- One of two side walls of a robot's inner frame; the battery's swing hangs on it.
- Datum: ball's centre, places as (y, z), z along the main axis. Inner face at x = 37.
- End blocks: M4 at (±23, ±83), (±23, ±93); 3 mm dowels at (±60, ±84).
- Lidars: M4 at (±156, 0), (±122, ±88).
- Pillow blocks: M4 at (±32, ±16). Motor bracket: M4 at (±9, 44).
- Buffers with M4 studs: (0, ±60).
- Camera arms: M3 at (±106.1, 79.1), (±106.1, 88.1). Charger: M3 at (-126, ±38).
- Through it pass the swing, 52 x 50 at the centre; the battery's plug at (51.5, 0); leads near (-55, 52) and (55, -52).
- Gear wheels of 74 mm turn about the z axis from z = ±100 outward, so they just reach x = 37.
- Room: a ball of radius 200, z within ±111.
- Loads: 130 N along z, 7 N m from the swing drive.
- 5 a year.

Nearly everything on this wall is a hole in a known place, and only five are made a year. Laser-cut 5052 sheet suits that. The threads and dowel holes are finished in a jig.

The sheet is 3.42 mm thick, which gives an M3 thread almost seven turns and an M4 thread almost five. Camera arms, charger and buffers therefore screw straight into it. The end blocks, lidars, pillow blocks and bracket get 4.5 mm clearance holes.

The outline is a circle of radius 194 mm, cut flat at z = ±110.5. Notches 66 mm wide end at z = ±99 and stay 1 mm short of the gear wheels.

A 54 x 55 mm window lets the swing through. One of 22 x 16 mm passes the battery's plug, and two of 40 x 36 mm the leads. There is one further window.

Each end block has one dowel in a round hole, at y = -60, which fixes its place. The other, at y = 60, sits in a slot along y, which sets the block's angle and gives way to small errors in the distance between the two dowels.

CAD program (CadQuery, mm):

```python
"""Battery deck. X and Y are the ball's y and z; Z = 0 is the inner face, at x = 37, and Z points outward along x."""

import math
import cadquery as cq

PLATE = 3.42
CLEARANCE = {2: 2.2, 3: 3.4, 4: 4.5}


def mirrored(*points):
    """The points, and their mirror images in both axes."""
    return sorted({(x * i, y * j) for x, y in points for i in (1, -1) for j in (1, -1)})


COVER_R = 198
COVER_Z = 110.5
SLOT_RIGHT = 37  # inner face of the deck
BLOCK_FLOOR = 99
BLOCK_SCREWS = [(y, z) for y in (-23, 23) for z in (83, 93)]
BLOCK_DOWELS = [(-60, 84), (60, 84)]
DOWEL_D = 3
DOWEL_HOLES, DOWEL_SLOTS = ([(y, z), (y, -z)] for y, z in BLOCK_DOWELS)
LIDAR_HOLES = [(156, 0), (122, 88), (122, -88)]
CAMERA_R = 150
CAMERA_SIZE = 29
CAMERA_XY = CAMERA_R / math.sqrt(2)
ARM_REACH = 93
ARM_PAD = 5
ARM_SCREWS = (7, 16)
PACK_LEAD = 51.5
PILLOW_Y = 27
PILLOW_THICK = 10
PILLOW_SCREWS = (-16, 16)
BRACKET_Y = (-9, 9)
BRACKET_Z = 44
BUFFER_Z = 60
CHARGER_AT = (-126, 0)
CHARGER_HOLES = [(0, -38), (0, 38)]
DECK_NOTCH, DECK_CORNER = 66, 4  # the notches clear the stub axles' wheels
PACK_WINDOW = (PACK_LEAD, 0, 22, 16)  # the pack's leads cross the deck level with the pivot; their XT60 plug passes it
RIGHT_WINDOWS = [(0, 0, 2 * PILLOW_Y, 55), (44, -52, 40, 36), (-44, 52, 40, 36), (112, 0, 56, 100), PACK_WINDOW]


def at_each(places, holes):
    return [(y + u, z + v) for y, z in places for u, v in holes]


def arm_foot(deck):
    """Height at which a camera arm's outer arc meets its deck."""
    return CAMERA_SIZE / 2 + ARM_PAD + ARM_REACH - deck


RIGHT_FACE = SLOT_RIGHT + PLATE  # distance of the deck's outer face from the axis
FRAME_SCREWS = mirrored(*BLOCK_SCREWS, *LIDAR_HOLES)
ARM_HOLES = [(y, arm_foot(RIGHT_FACE) + z) for y in (-CAMERA_XY, CAMERA_XY) for z in ARM_SCREWS]
PILLOW_HOLES = [(side * (PILLOW_Y + PILLOW_THICK / 2), z) for side in (-1, 1) for z in PILLOW_SCREWS]
CHARGER_SCREWS, BRACKET_HOLES = at_each([CHARGER_AT], CHARGER_HOLES), [(y, BRACKET_Z) for y in BRACKET_Y]
RIGHT_TAPPED = {3: ARM_HOLES + CHARGER_SCREWS, 4: [(0, BUFFER_Z), (0, -BUFFER_Z)]}
NOTCHES = [(0, z, DECK_NOTCH, 2 * (COVER_Z - BLOCK_FLOOR)) for z in (-COVER_Z, COVER_Z)]

# the deck's rim runs flush with the cover
deck = (
    cq.Workplane("XY")
    .circle(round(math.sqrt(COVER_R**2 - RIGHT_FACE**2)))
    .extrude(PLATE)
    .intersect(cq.Workplane("XY").rect(2 * COVER_R, 2 * COVER_Z).extrude(PLATE))
)
for y, z, width, height in RIGHT_WINDOWS + NOTCHES:
    window = cq.Workplane("XY").center(y, z).rect(width, height).extrude(PLATE).edges("|Z").fillet(DECK_CORNER)
    deck = deck.cut(window)

deck = (
    deck.faces(">Z")
    .workplane(origin=(0, 0, 0))
    .pushPoints(FRAME_SCREWS + PILLOW_HOLES + BRACKET_HOLES)
    .hole(CLEARANCE[4])
)
for d, places in RIGHT_TAPPED.items():
    deck = deck.pushPoints(places).hole(d)
deck = deck.pushPoints(DOWEL_HOLES).hole(DOWEL_D + 0.02)
deck = deck.pushPoints(DOWEL_SLOTS).slot2D(DOWEL_D + 2, DOWEL_D + 0.15).cutThruAll()

result = deck
```
